Each of a wafer robot's five forks is a 2 mm alumina blade that holds its wafer by vacuum. The suction runs in a groove along the blade's underside, which is still open. Design the cover that closes it.

Measure from the blade's tail end. The groove is 3 mm wide and runs from the tail to 182 mm. A 2 mm hole at 180 mm leads up to the wafer. At the tail, a block with the hose connection slides over the blade, so the cover must not stand proud there.

Nor may it anywhere else: the blade passes between wafers 5.2 mm apart. The blade may be recessed for the cover, up to 11 mm wide and 0.4 mm deep, and the groove must keep at least 0.8 mm of its depth. It is 1.2 mm deep from the underside.

House vacuum pulls at most 0.1 MPa. The cover must shed no particles in clean-room air. We use 750 a year.

The cover must be thin, airtight and flush. I cut it by laser from 0.3 mm 304 shim and passivate it; it is bonded into a recess in the blade. In a recess 0.3 mm deep, the strip's own thickness, a 0.05 mm layer of adhesive would leave the strip 0.05 mm proud. So I ask the blade's designer to cut the recess 0.35 mm deep, within the 0.4 mm allowed. The blade then stays 2 mm thick, and the tail block slides over it freely. The groove keeps 1.2 - 0.35 = 0.85 mm of depth for the air.

The strip is 10 mm wide, which gives 3.5 mm of bonded land on each side of the 3 mm groove. It is 186 mm long: it starts flush with the tail and ends 4 mm past the groove, so the far end is sealed as well.

Vacuum pulls the strip into the groove, but the span is short. Even as a strip that only rests on both edges, it sees 0.75 x 0.1 x 3² / 0.3² = 7.5 MPa, which is little for stainless steel.

It is a plain rectangle without holes, since the air enters through the blade's upper side and leaves at the tail.

CAD program (OpenSCAD, mm):

```openscad
// Fork strip.

$fn = 96;

FURNACE_Y = 935;
ROBOT_Y = 1382;
FORK_STROKE = 340;
SLIDE_Y0 = -110;
WAFER_Y = ROBOT_Y - FURNACE_Y - FORK_STROKE;
FORK_TAIL = SLIDE_Y0 - 5;
FOIL = 0.3;  // on 0.05 of adhesive, in a recess 0.35 deep
SUCTION_Y = WAFER_Y - 42;
FORK_STRIP = [10, SUCTION_Y + 6 - FORK_TAIL, FOIL];

cube(FORK_STRIP);
```
